Rotor shake blurs a drone's video, so its 80 g camera unit hangs on four of these. Each one links two parallel plates and is the only thing that holds them together in flight. The upper plate is 1.2 mm thick, the lower 1.4 mm, with 6.8 mm between them. Both have a plain 4.5 mm hole on the same axis, and the lower plate hangs. The rotors turn at 100 Hz in hover; the camera should swing at about a quarter of that. In a hard landing the lower plate drops 6 mm before a separate catch stops it, and your part must not let go. It is fitted by hand, without tools or glue. Annual quantity: 400,000.

For 25 Hz with 80 g, the four together need (2π × 25)² × 0.08 ≈ 2,000 N/m, so about 0.5 N/mm each. A solid rubber post of this length would be far too stiff.

I use a thin hollow ball of soft silicone, 30 Shore A, 10 mm across with a 0.7 mm wall. It bends rather than stretches, and sags only 0.4 mm under the camera's weight.

Each end is a button: a 4.5 mm neck as long as its plate is thick, behind a 5.8 mm lip. The upper end has a tapered nose to push through the hole. The lower end is open with a 3.2 mm bore, through which the moulded part is blown off its ball-ended core.

I expect the heads to hold to about 11 mm of stretch, beyond the 6 mm asked. Stiffness and pull-out both need testing.

CAD program (FreeCAD, mm):

```python
"""Damper. A thin hollow ball of 30 Shore A silicone, buttoned into the bracket below and the carrier above."""

import math
import FreeCAD as App
import Part
from FreeCAD import Vector

CARRIER_Z = 111.5
CARRIER_T = 1.2
BRACKET_Z = (103.3, 104.7)
DAMPER_NECK = 4.5
DAMPER_BORE = 3.2
DAMPER_BALL, DAMPER_WALL, DAMPER_HEAD = (10, 3.8), 0.7, (5.8, 1.6)  # diameter and profile radius of the hollow ball; diameter and height of its nose


def ball_side(wall, r):
    """An arc of a damper's ball, from radius r below to radius r above."""
    (d, radius), middle = DAMPER_BALL, (BRACKET_Z[1] + CARRIER_Z) / 2
    half = math.sqrt((radius - wall) ** 2 - (r - d / 2 + radius) ** 2)
    return Vector(r, 0, middle - half), Vector(d / 2 - wall, 0, middle), Vector(r, 0, middle + half)


(a, b), c, d, neck, bore, (head, nose) = BRACKET_Z, CARRIER_Z, CARRIER_Z + CARRIER_T, DAMPER_NECK / 2, DAMPER_BORE / 2, DAMPER_HEAD
outside = Vector(head / 2, 0, b), Vector(DAMPER_BALL[0] / 2, 0, (b + c) / 2), Vector(head / 2, 0, c)
inside = ball_side(DAMPER_WALL, bore)

lower = Part.makePolygon([
    inside[0],
    Vector(bore, 0, a - 1.2),
    Vector(neck, 0, a - 1.2),
    Vector(head / 2, 0, a - 0.4),
    Vector(head / 2, 0, a),
    Vector(neck, 0, a),
    Vector(neck, 0, b),
    outside[0],
])
upper = Part.makePolygon([
    outside[2],
    Vector(neck, 0, c),
    Vector(neck, 0, d),
    Vector(head / 2, 0, d),
    Vector(head / 2, 0, d + 0.3),
    Vector(1.2, 0, d + nose),
    Vector(0, 0, d + nose),
    Vector(0, 0, d + nose - 0.8),
    Vector(0.8, 0, d + nose - 0.8),
    Vector(bore, 0, d),
    inside[2],
])
profile = Part.Wire(lower.Edges + [Part.Arc(*outside).toShape()] + upper.Edges + [Part.Arc(*reversed(inside)).toShape()])

result = Part.Face(profile).revolve(Vector(0, 0, 0), Vector(0, 0, 1), 360)
Part.show(result)
```
